- Passes a key's movement down to the contact wire under it, and keeps the wire's 12 V off the earthed steel lever.
- Datum: underside of the lever's web, at the centre of a 2.4 mm hole in it.
- Lever: an inverted channel, web 0.76 mm, 6.48 mm wide inside, inside corners of 0.5 mm radius. Above the web there is 2.4 mm of room under the key's cap, which is fitted later.
- Wire: 0.4 mm thick, running along the lever, its top 29.0 mm below the datum at rest. It may stand a few tenths to either side.
- Motion: 4.7 mm down at each stroke, while sliding about 1.5 mm along the wire. Force under 0.1 N.
- It must never come loose or turn, in years of playing.
- 49 in each instrument, 49,000 a year.

At 49,000 a year, with hardly any load but endless sliding on a thin wire, this is a small acetal moulding: it insulates, slides well and can be staked with heat.

It is a flat blade, 6.2 mm wide and 2.4 mm thick. The width fills the channel to 0.14 mm each side, so the lever's own walls stop it from turning, and the top corners are chamfered 0.5 mm to clear the channel's bends.

A 2.2 mm stud passes through the web and is formed into a head 3.4 mm across and 0.9 mm high, which fits the 2.4 mm under the cap. No screw or glue is needed.

The lower end has a round notch, 1 mm deep and 3.7 mm wide at its mouth. It gathers a wire that stands off centre, and its crown lies 29.0 mm down, just on the wire at rest, so no travel is lost.

The model, in FreeCAD:

```python
"""Actuator."""

import FreeCAD as App
import Part
from FreeCAD import Vector

BASE_Z = 13
BASE_T = 12
FLOOR = BASE_Z + BASE_T
KEY_TOP = 96
LEVER_T = 0.76
LEVER_R = 0.5
CAP_TOP = LEVER_T + 4
PIVOT_Z = KEY_TOP - CAP_TOP
PCB = 1.6
STANDOFF = 25
PCB_TOP = FLOOR + STANDOFF + PCB
WIRE_D = 0.4
WIRE_H = 10.4

ACTUATOR, STUD_D, STUD_HEAD = (6.2, 2.4), 2.2, (3.4, 0.9)
ACTUATOR_L = PIVOT_Z - PCB_TOP - WIRE_H - WIRE_D / 2
staked = True

head = STUD_HEAD[1]
x, y, bottom = ACTUATOR[0] / 2, ACTUATOR[1] / 2, -ACTUATOR_L - 1
blade = Part.Face(  # with a notch for the contact wire
    Part.makePolygon([
        Vector(-x, -y, bottom),
        Vector(x, -y, bottom),
        Vector(x, -y, -LEVER_R),
        Vector(x - LEVER_R, -y, 0),
        Vector(-x + LEVER_R, -y, 0),
        Vector(-x, -y, -LEVER_R),
        Vector(-x, -y, bottom),
    ])
).extrude(Vector(0, ACTUATOR[1], 0))
notch = Part.makeCylinder(
    2.2,
    2 * ACTUATOR[1],
    Vector(0, -ACTUATOR[1], -ACTUATOR_L - 2.2),
    Vector(0, 1, 0),
)
stud = Part.makeCylinder(
    STUD_D / 2,
    LEVER_T + (head if staked else head * (STUD_HEAD[0] / STUD_D) ** 2),
)
if staked:
    stud = stud.fuse(Part.makeCylinder(STUD_HEAD[0] / 2, head, Vector(0, 0, LEVER_T)))

result = blade.cut(notch).fuse(stud).removeSplitter()
Part.show(result)
```
